- A parent slides this with a fingertip to turn a baby toy on and off.
- Datum: the inner face of the toy's back wall at the middle of a slot; outward is positive.
- Slot: 6.8 mm along the slide, 4.2 mm across, through a wall of 2.6 mm. The flat land round it inside is free for 12.2 × 6.6 mm. From the slot's middle it runs 6.0 mm toward the middle of the toy and 6.2 mm outward, to a screw boss at each end, 3.0 mm down to the edge of the battery door's recess, and 3.6 mm up. The wall curves in over its top outer corner: 5.1 mm out and 2.5 mm up from the slot's middle, it stands 0.25 mm proud of the land.
- Behind it, a bought slide switch: body top at -1.4 mm, lever 2 mm along the slide by 1.5 mm across, reaching to +0.6 mm. Travel 2 mm; the switch has its own end stops and detent.
- The knob is small enough to choke on, so it must not come out.
- The slot has to stay covered in both positions.
- It is fitted from inside, and the switch is lowered onto it unseen.
- Yearly need: 60,000.

To stay in the toy, the knob needs a flange wider than the slot, fitted from inside. It is 9.6 × 5.2 mm and 1.0 mm thick, which leaves 0.4 mm to the switch body. Moved 1 mm either way from the middle, it still covers the slot's end by 0.4 mm, and it clears the bosses by at least 0.2 mm.

With flat corners it would be pinched at the outer end of its travel. Its top corner would run onto the curve of the wall there, which takes 0.25 mm of the 0.4 mm. The knob can also sit 0.15 mm high and 0.1 mm far out on the lever, and the wall rises by about 1.1 and 0.6 mm per mm in those directions: 0.25 + 0.17 + 0.06 = 0.48 mm, more than there is. So the corners are bevelled on the side of the land, at about the slope of the wall and up to 0.54 mm deep. The flange keeps its outline, so it still covers the slot, and 0.46 mm of its thickness is left at the corners. All four are alike, so the knob fits either way round.

The shank is 4.2 × 3.8 mm. Over 2 mm of travel that leaves 0.3 mm at each end of the slot, so the switch's own stops end the movement and the wall doesn't.

The knob stands about 1 mm out of the wall: enough for a fingertip, little for a baby to catch. Two shallow grooves across the top give grip.

A pocket of 2.2 × 1.8 mm takes the lever. Because the switch comes down onto it unseen, the mouth has a 0.6 mm chamfer. That catches a lever up to 0.7 mm off, and the loose knob can lie further off than that, so knob and lever are first pushed to the same end; they are then 0.3 mm apart at most. The piece is ABS, injection moulded in one shot with its pocket.

The model, in CadQuery:

```python
"""Switch knob."""

import math
import cadquery as cq

WALL = 2.0
BUTTON_DRAFT = 1  # degrees; the draft of the knob's shank
BUTTON_LEAN = math.tan(math.radians(BUTTON_DRAFT))
BACK = 21.0  # the outer face of the toy's back wall, in the toy's own coordinates
LEVER = (2, 1.5, 2)
KNOB, KNOB_FLANGE, KNOB_PROUD, KNOB_LEAD_IN = (4.2, 3.8), (9.6, 5.2, 1.0), 1.2, 0.6
KNOB_LAND = BACK - WALL - 0.6
KNOB_BEVEL = 2.8  # from the middle of the flange's long edge to where the bevel of a corner begins


def shank_section(z):
    sides = [side - 2 * z * BUTTON_LEAN for side in KNOB]
    section = cq.Sketch().rect(*sides).vertices().fillet(0.6 - z * BUTTON_LEAN).reset()
    return section.moved(cq.Location(cq.Vector(0, 0, z)))


def make_switch_knob():
    """Its flange slides on the land at z = 0; the pocket under it takes the switch's lever."""
    top = BACK - KNOB_LAND + KNOB_PROUD
    knob = cq.Workplane("XY").rect(*KNOB_FLANGE[:2]).extrude(-KNOB_FLANGE[2]).edges("|Z").fillet(1.2)
    for x, y in ((1, 1), (1, -1), (-1, 1), (-1, -1)):  # bevelled corners, which clear the curve of the wall
        bevel = cq.Plane(origin=(x * KNOB_BEVEL, y * KNOB_FLANGE[1] / 2, 0), normal=(x, 2 * y, 2))
        knob = knob.cut(cq.Workplane(bevel).rect(20, 20).extrude(5))
    shank = cq.Workplane("XY").placeSketch(shank_section(0), shank_section(top)).loft(ruled=True)
    knob = knob.union(shank)
    grip = (
        cq.Workplane("XZ")
        .pushPoints([(-0.75, top + 0.2), (0.75, top + 0.2)])
        .circle(0.5)
        .extrude((KNOB[1] + 1) / 2, both=True)
    )
    pocket = (
        cq.Workplane("XY", origin=(0, 0, -KNOB_FLANGE[2]))
        .rect(LEVER[0] + 0.2, LEVER[1] + 0.3)
        .extrude(LEVER[2] + 0.2, taper=1)
    )
    knob = knob.cut(grip).cut(pocket)
    mouth = knob.faces("<Z").val().innerWires()[0]
    return knob.newObject(mouth.Edges()).chamfer(KNOB_LEAD_IN)


result = make_switch_knob()
```
